- Smooths the stride of a cross trainer. It should store about 50 J at 470 turns a minute and weigh no more than 7 kg.
- Datum: wheel axis and machine centre plane.
- Runs on two 6000 bearings (10 x 26 x 8 mm) with outer faces 40 mm either side of centre, on a fixed axle, 12 mm thick between them and 10 mm within them.
- Belt: six ribs, PJ section, 14 mm wide, centred 24 mm to the left. It comes from a 256 mm pulley whose axis is 238 mm away and which fills 15 to 33 mm left. The wheel turns nearly 8 times as fast as that pulley.
- Brake: magnets act on an aluminium band, 34 mm wide and 3 mm thick, 230 mm outside, centred 23 mm to the right. Four M4 countersunk screws hold it, 5 and 120 degrees to either side of its seam.
- Support plates: inner faces 43 mm either side of centre.
- Indoors, under a cover; 30,000 a year.

Energy for a given mass calls for a heavy rim, so I put the iron outside: a rim from 172 to 224 mm, 34 mm wide, on an 8 mm web. With the band it weighs about 6 kg and has about 0.047 kg m², which holds 56 J at 470 turns a minute.

The rim and the large pulley would collide in one plane, since 115 + 128 mm exceeds 238. The rim therefore sits right of centre, and a 36 mm nose reaches left to the belt.

The small pulley is cut straight into that nose, 32 mm across with six grooves. This saves a separate part and its fit. Between the groove roots and the 18 mm bore 5 mm of iron remains. The thinnest place is 2.1 mm, from the last groove to the corner of the left bearing's seat. That ring has a section of about 180 mm², so even a belt pull of 1000 N puts less than 20 N/mm² on it, which grey iron bears easily.

Grey iron is sand cast, then turned at rim, grooves and bearing seats. Four M4 holes in the rim take the band's screws. Paint protects the rest.

The part in CadQuery (millimetres):

```python
"""Flywheel. Z is the wheel axis and points to the machine's left, from z = 0 on the centre plane; places named _Y are measured along it."""

from math import radians, tan
import cadquery as cq

SMALL_BEARING = (10, 26, 8)
SEAT_TIGHT = 0.01
BELT_Y = 24
BELT_W = 14
SHEAVE_D = 32
GROOVES, GROOVE_PITCH, GROOVE_DEPTH, GROOVE_ROOT, GROOVE_ANGLE = 6, 2.34, 2, 0.5, 40  # ISO 9982 section PJ
WHEEL_D = 224
RIM_D = 172
RIM_W = 34
WEB_T = 8
BAND_SCREWS = (5, 120, 240, 355)
WHEEL_HUB, WHEEL_HUB_D, WHEEL_NOSE_D, WHEEL_BORE = 40, 44, 36, 18

RIM_Y = RIM_W / 2 - WHEEL_HUB


def turned(profile):
    """A profile of corners (r, z), revolved about Z."""
    return cq.Workplane("XZ").polyline(profile).close().revolve(360, (0, 0, 0), (0, 1, 0))


def both_ends(half):
    return half + [(r, -z) for r, z in reversed(half)]


GROOVE_AT = [BELT_Y + (k - (GROOVES - 1) / 2) * GROOVE_PITCH for k in range(GROOVES)]
SHEAVE = (BELT_Y - BELT_W / 2 - 1, BELT_Y + BELT_W / 2 + 1)


def flywheel_casting():
    rim = RIM_Y + RIM_W / 2
    blank = (
        cq.Workplane("XY", origin=(0, 0, -WHEEL_HUB))
        .circle(WHEEL_D / 2)
        .extrude(RIM_W)
        .union(cq.Workplane("XY", origin=(0, 0, rim)).circle(WHEEL_NOSE_D / 2).extrude(WHEEL_HUB - rim))
    )
    web, face = RIM_Y + WEB_T / 2, RIM_Y + RIM_W / 2 + 3
    pocket = (
        turned([(WHEEL_HUB_D / 2, face), (WHEEL_HUB_D / 2 + 2, web), (RIM_D / 2 - 1, web), (RIM_D / 2 + 1, face)])
        .faces("<Z")
        .edges("%CIRCLE")
        .fillet(5)
    )
    return blank.cut(pocket).cut(pocket.mirror("XY", (0, 0, RIM_Y)))


r, seat, floor = SHEAVE_D / 2, (SMALL_BEARING[1] - SEAT_TIGHT) / 2, WHEEL_HUB - SMALL_BEARING[2]
mouth = GROOVE_ROOT / 2 + GROOVE_DEPTH * tan(radians(GROOVE_ANGLE / 2))
grooves = [p for z in GROOVE_AT for p in ((r, z - mouth), (r - GROOVE_DEPTH, z - GROOVE_ROOT / 2), (r - GROOVE_DEPTH, z + GROOVE_ROOT / 2), (r, z + mouth))]
result = (
    flywheel_casting()
    .cut(turned([(r + 5, SHEAVE[0]), (r, SHEAVE[0]), *grooves, (r, SHEAVE[1]), (r + 5, SHEAVE[1])]))
    .cut(turned(both_ends([(WHEEL_BORE / 2, floor), (seat, floor), (seat, WHEEL_HUB - 0.5), (seat + 0.5, WHEEL_HUB), (0, WHEEL_HUB)])))
)

rim_side = cq.Workplane("YZ", origin=(WHEEL_D / 2, 0, RIM_Y))
rim_hole = rim_side.circle(4 / 2).extrude(-9).union(rim_side.circle(3.3 / 2).extrude(-15))
for turn in BAND_SCREWS:
    result = result.cut(rim_hole.rotate((0, 0, 0), (0, 0, 1), turn))
```
